Background: the link from a robot's elbow drive to its wrist, with cables inside. Datum: z is the elbow axis, pointing to the drive, with z = 0 on the drive's shoulder; x runs to the wrist.
- Elbow: accepts a 99.99 mm spigot, 10 long. Twenty radial M3 countersunk screws at z = -4.5, in pairs ±7.5° about every 30° except 0° (x) and 180°. A 4 mm dowel at 180°, z = -4. A band 2 thick and 9 wide covers them, flush with a 114 mm skin.
- Wrist: centre line at z = -52, face at x = 500, skin 85 mm. Spigot, 10 long, for a 72 mm H7 neck, play at least 0.02. Twelve radial M3, 4.5 from the face, in pairs ±11.25° about every 45° except toward ±z. A 4 mm dowel on the +z side, 4 from the face.
- 204 N m in bending. IP54. 1,000 a year.

The load enters along one axis and leaves square to it, so the part is a short barrel with a long tube growing out of its side. I cast both as one piece in A356, in a metal die. The sand core is held at the elbow's mouth and at the wrist's, and the same openings later pass the cables.

The barrel carries on the 114 mm skin and ends in a shallow dome. A 6 mm blend softens the corner where the tube leaves it. The tube is 85 mm across with a waist of 77 mm and a 4.5 mm wall. At the waist 204 N m gives 204,000 / 17,600 = 12 MPa.

Under the band the elbow's neck is 110 mm outside and 100 mm inside: 5 mm of wall for the countersinks. Its dowel slot is open at the end, so the link slides on. The wrist spigot has an 8 mm wall for its threads. Neck and spigot are machined to size.

CAD program (CadQuery, mm):

```python
"""Forearm."""

import cadquery as cq

FOREARM = 568
LEAD_IN, STOCK = 0.5, 1.5  # chamfer, stock on cast faces
CORE_PRINT = 25  # how far a cored hollow runs on past an opening
CLEAR = {2.5: 2.9, 3: 3.4, 4: 4.5, 5: 5.5, 8: 9}
COUNTERSUNK_HEAD, SUNK = 2.24, 0.2  # ISO 10642, in diameters; how far the heads lie under the bands
DOWEL, DOWEL_ANGLE, DOWEL_LINE = (4, 8), 180, 4  # the pin that clocks a link, half of it in its spigot, and how far it stands from the shoulder
DOWEL_SLOT, SLOT_PLAY, SLOT_CORNER = 6.5, 0.05, 1  # depth of its slot in the neck
BAND_WALL = 2


class JointSize:
    """One size of servo joint. z runs from the face of its output flange toward its cover, x along its branch."""

    def __init__(self, r, branch, band, fit, spigot, spigot_wall, neck_screw, neck_line, screws):
        self.r = r
        self.branch = branch
        self.band = band
        self.fit = fit
        self.spigot = spigot
        self.spigot_wall = spigot_wall
        self.neck_screw = neck_screw
        self.neck_line = neck_line
        self.neck_r = r - BAND_WALL
        self.spigot_length = band + 1
        self.neck_angles = [360 * k / screws + side * 90 / screws for k in range(screws) if k % (screws // 2) for side in (-1, 1)]


MEDIUM = JointSize(r=57, branch=68, band=9, fit=0.01, spigot=100, spigot_wall=8.5, neck_screw=(3, 12), neck_line=4.5, screws=12)
SMALL = JointSize(r=42.5, branch=59, band=9, fit=0.02, spigot=72, spigot_wall=8, neck_screw=(3, 12), neck_line=4.5, screws=8)
FOREARM_END = FOREARM - SMALL.branch - SMALL.band
FOREARM_ROWS = ((42.5, 0), (42, 80), (40.5, 170), (38.5, 290), (40, 400), (SMALL.r, FOREARM_END))
BEND_NEAR, BEND_FAR, BEND_DOME, BEND_EDGE, BEND_BLEND = 43, 61, 5, 8, 6
FOREARM_WALL = 4.5
O = (0, 0, 0)
Y = (0, 1, 0)
Z = (0, 0, 1)


def chamfered(points):
    """A closed outline of (r, z); a third number breaks that corner by so much."""
    out = []
    for before, corner, after in zip([points[-1], *points], points, [*points[1:], points[0]]):
        here = cq.Vector(*corner[:2])
        cut = [here + (cq.Vector(*p[:2]) - here).normalized() * corner[2] for p in (before, after)] if corner[2:] else [here]
        out += [(p.x, p.y) for p in cut]
    return out


def turned(points):
    """A body of revolution about z from its half section."""
    return cq.Workplane("XZ").polyline(chamfered(points)).close().revolve(360, (0, 0), (0, 1))


def radial(tool, r, angles, z):
    """Copies of a tool under a band, at radius r, with its z pointing outward."""
    tool = tool.rotate(O, Y, 90).translate((r, 0, z))
    return [tool.rotate(O, Z, a) for a in angles]


def neck_holes(tool, j, r):
    """A pair about every 360 / screws degrees, but none about 0 degrees or at the dowel. They clamp the neck onto the spigot, and carry the link's torque and bending."""
    return radial(tool, r, j.neck_angles, -j.neck_line)


def dowel_slot(j):
    """Open at a neck's end, so that the dowel slides in and leaves the shoulder free to close."""
    return (
        cq.Workplane("YZ", origin=(j.spigot / 2 - 1, 0, 0))
        .rect(DOWEL[0] + SLOT_PLAY, 2 * DOWEL_SLOT)
        .extrude(j.neck_r - j.spigot / 2 + 2)
        .edges("|X")
        .fillet(SLOT_CORNER)
        .rotate(O, Z, DOWEL_ANGLE)
    )


def drilled(d, depth, point=0.18):
    """A blind hole under z = 0 that ends in the drill's point, so many diameters long."""
    return turned([(0, 0), (d / 2, 0), (d / 2, -depth), (0, -depth - point * d)])


def dowel_bore():
    """The dowel is pressed to its floor."""
    return drilled(DOWEL[0], DOWEL[1] / 2, 0.29)


def countersunk(d):
    """The hole for a countersunk screw through a neck."""
    head, r = COUNTERSUNK_HEAD * d / 2 + SUNK, CLEAR[d] / 2
    return turned([(0, 0.1), (head + 0.1, 0.1), (r, r - head), (r, -10), (0, -10)]).rotate(O, Z, 30)


def neck(j):
    """The seat of a band. It takes the spigot of the next link, which a dowel clocks and countersunk screws hold."""
    part = turned([(j.spigot / 2, -j.band), (j.neck_r, -j.band), (j.neck_r, 0), (j.spigot / 2, 0, LEAD_IN)])
    for hole in neck_holes(countersunk(j.neck_screw[0]), j, j.neck_r):
        part = part.cut(hole)
    return part.cut(dowel_slot(j))


def spigot_section(j):
    """The end of a tube that goes into a neck, from its shoulder at z = 0."""
    r, inside = (j.spigot - j.fit) / 2, j.spigot / 2 - j.spigot_wall
    return [(inside, -j.spigot_length), (r, -j.spigot_length, LEAD_IN), (r, 0), (inside, 0)]


def spigot(j):
    part = turned(spigot_section(j))
    screw_hole = cq.Workplane("XY").circle(j.neck_screw[0] / 2).extrude(-(j.spigot_wall + 1))
    # The dowel's blind H7 hole only clocks the link, so that it fits one way.
    dowel_hole = radial(dowel_bore(), j.spigot / 2, [DOWEL_ANGLE], -DOWEL_LINE)
    for hole in neck_holes(screw_hole, j, j.spigot / 2) + dowel_hole:
        part = part.cut(hole)
    return part


def tube_room(j, z, way):
    """Where a tube's hollow narrows into the spigot at z."""
    inside = j.spigot / 2 - j.spigot_wall
    return [(inside, z - way * 4), (inside, z + way * (j.spigot_length + CORE_PRINT)), (0, z + way * (j.spigot_length + CORE_PRINT))]


AXIS_Z = -MEDIUM.band - BEND_NEAR
FOREARM_AXIS = cq.Plane(origin=(0, 0, AXIS_Z), xDir=(0, -1, 1), normal=(0, 1, 1))  # its y runs along the tube
FOREARM_WRIST = cq.Plane(origin=(FOREARM_END, 0, AXIS_Z), xDir=(0, 0, -1), normal=(-1, 0, 0))
BEND_BOTTOM = -MEDIUM.band - BEND_NEAR - BEND_FAR


def forearm_tube(rows, corners):
    """A body about the forearm's axis whose wall is a curve through rows, closed by straight lines through corners."""
    section = cq.Workplane(FOREARM_AXIS).spline(rows)
    for corner in corners:
        section = section.lineTo(*corner)
    return section.close().revolve(360, (0, 0), (0, 1))


def forearm_skin():
    """The elbow bend, about z, and the waisted tube that leaves it along x."""
    r = MEDIUM.r
    bend = (
        cq.Workplane("XZ")
        .moveTo(0, BEND_BOTTOM - BEND_DOME)
        .threePointArc((r / 2, BEND_BOTTOM - 0.7 * BEND_DOME), (r, BEND_BOTTOM))
        .lineTo(r, 0)
        .lineTo(0, 0)
        .close()
        .revolve(360, (0, 0), (0, 1))
        .rotate(O, Z, 135)
        .edges(cq.selectors.NearestToPointSelector((0, 0, BEND_BOTTOM)))
        .fillet(BEND_EDGE)
    )
    above = cq.Workplane("XY", origin=(0, 0, -MEDIUM.band)).rect(4 * r, 4 * r).extrude(2 * r)
    return (
        bend.union(forearm_tube(FOREARM_ROWS, [(0, FOREARM_END), (0, 0)]))
        .edges()
        .filter(lambda e: e.geomType() == "BSPLINE" and e.BoundingBox().xmin > 0 and e.BoundingBox().xmax < r + 1)
        .fillet(BEND_BLEND)
        .cut(above)
    )


def forearm_room():
    """The cored hollow of the forearm."""
    r, bore = MEDIUM.r - FOREARM_WALL, MEDIUM.spigot / 2 - STOCK
    rows = [*[(r - FOREARM_WALL, z) for r, z in FOREARM_ROWS[:-1]], (SMALL.r - FOREARM_WALL - 0.4, FOREARM_END - 16)]
    bend = turned([(0, BEND_BOTTOM + FOREARM_WALL - BEND_DOME + 0.5), (r, BEND_BOTTOM + FOREARM_WALL, 4), (r, -MEDIUM.band - 5), (bore, -MEDIUM.band - 2), (bore, CORE_PRINT), (0, CORE_PRINT)])
    return bend.union(forearm_tube(rows, [*tube_room(SMALL, FOREARM_END, 1), (0, 0)]))


result = (
    forearm_skin()
    .cut(forearm_room())
    .cut(cq.Workplane("XY").circle(MEDIUM.spigot / 2).extrude(-(MEDIUM.band + 6)))
    .union(neck(MEDIUM))
    .union(cq.Workplane(obj=spigot(SMALL).val().moved(cq.Location(FOREARM_WRIST))))
)
```
